Stirred grease tends to turn with the stirrer as one lump. This part stands still in the tank and holds the charge back. The datum is the stirrer shaft's axis.

- Top: three plastic bosses in the roof, for 4.2 mm screws from below, at (28, 0), (52, 0) and (40, -40).
- Bottom: the shaft's end steadies it through a clip-in plastic bearing, which needs a 9.6 mm hole in 2 mm sheet at (0, 0).
- Height from the bosses' faces to the lower sheet's underside: 352 mm.
- The stirrer's arm circles outside it, from 81 mm radius, over the lowest 70 mm.
- Load: up to 9 N m from cold grease, spread over the height.
- The screws are driven from below.
- Always in grease, with some damp air at the top.
- 2,000 a year.

The blade's middle lies 40 mm to the side of the axis, so 9 N m means 225 N across it, spread along 352 mm. Taken as hinged at both ends, it bends with 225 x 352 / 8 = 9,900 N mm. A flat strip 40 x 2 mm would see about 370 MPa and yield, so I fold its edges into flanges 14 mm deep. The channel then sees about 50 MPa. The flanges stop 15 mm from each end to leave room for the feet.

It is 2 mm stainless 304, as the clip bearing needs that thickness and no coating can then flake into the grease. The blank is laser-cut; the brake folds the long flanges first and then the feet.

The upper foot spreads to three screws in a triangle, which resists twisting. The lower foot reaches in to the shaft and is cut back for the screwdriver. The outermost corner lies at 69 mm radius, 12 mm inside the stirrer's arm.

The part in CadQuery (millimetres):

```python
"""Fixed paddle. The fixed paddle: a channel, screwed to the roof and steadied by the end of the shaft."""

from math import sin, tan
import cadquery as cq

STRIP = 2
BAFFLE_X, BAFFLE_Y, BAFFLE_L, BAFFLE_FLANGE, BAFFLE_SHORT = (20, 60), 29, 352, 14, 15
BAFFLE_SCREWS = [(28, 0), (52, 0), (40, -40)]
EYE_D = 9.6


def outline(points, plane="XY", origin=(0, 0, 0)):
    """A closed wire from a sharp first corner; a third number rounds that corner."""
    wire = cq.Workplane(plane, origin=origin).moveTo(*points[0])
    for i, (x, y, *radius) in enumerate(points[1:], 1):
        if not radius:
            wire = wire.lineTo(x, y)
            continue
        r, corner = radius[0], cq.Vector(x, y)
        back = (cq.Vector(*points[i - 1][:2]) - corner).normalized()
        ahead = (cq.Vector(*points[(i + 1) % len(points)][:2]) - corner).normalized()
        half = back.getAngle(ahead) / 2
        start = corner + back * (r / tan(half))
        middle = corner + (back + ahead).normalized() * (r / sin(half) - r)
        end = corner + ahead * (r / tan(half))
        wire = wire.lineTo(start.x, start.y).threePointArc((middle.x, middle.y), (end.x, end.y))
    return wire.close()


(x0, x1), (toe_x, toe_y), t = BAFFLE_X, BAFFLE_SCREWS[2], STRIP
heel, inside, edge = BAFFLE_Y - 4 * t, BAFFLE_Y - t, BAFFLE_Y - BAFFLE_FLANGE

web = outline(
    [(heel, 0), (heel, -t), (inside, -t, t), (inside, t - BAFFLE_L, t), (heel, t - BAFFLE_L), (heel, -BAFFLE_L),
     (BAFFLE_Y, -BAFFLE_L, 2 * t), (BAFFLE_Y, 0, 2 * t)],
    "YZ", (x0, 0, 0),
).extrude(x1 - x0)

flange = outline(
    [(x1 - t, BAFFLE_Y), (x1 + 2 * t, BAFFLE_Y, 2 * t), (x1 + 2 * t, edge), (x1 + t, edge), (x1 + t, inside, t), (x1 - t, inside)],
    origin=(0, 0, -BAFFLE_SHORT),
).extrude(2 * BAFFLE_SHORT - BAFFLE_L)

roof_plate = outline(
    [(x0, heel), (x0, -8), (toe_x - 8, toe_y - 8, 5), (toe_x + 8, toe_y - 8, 5), (x1, -8), (x1, heel)]
).extrude(-t)

shaft_plate = outline(
    [(x1, heel), (-EYE_D, heel, 6), (-EYE_D, -EYE_D, 6), (8, -EYE_D, 6), (x0 + 4, 7, 6), (x1, 7, 6)],  # cut back for the screwdriver
    origin=(0, 0, -BAFFLE_L),
).extrude(t)

screw_holes = cq.Workplane("XY").pushPoints(BAFFLE_SCREWS).circle(4.6 / 2).extrude(-t)
eye = cq.Workplane("XY", origin=(0, 0, -BAFFLE_L)).circle(EYE_D / 2).extrude(t)

result = (
    web.union(flange)
    .union(flange.mirror("YZ", ((x0 + x1) / 2, 0, 0)))
    .union(roof_plate)
    .union(shaft_plate)
    .cut(screw_holes)
    .cut(eye)
)
```
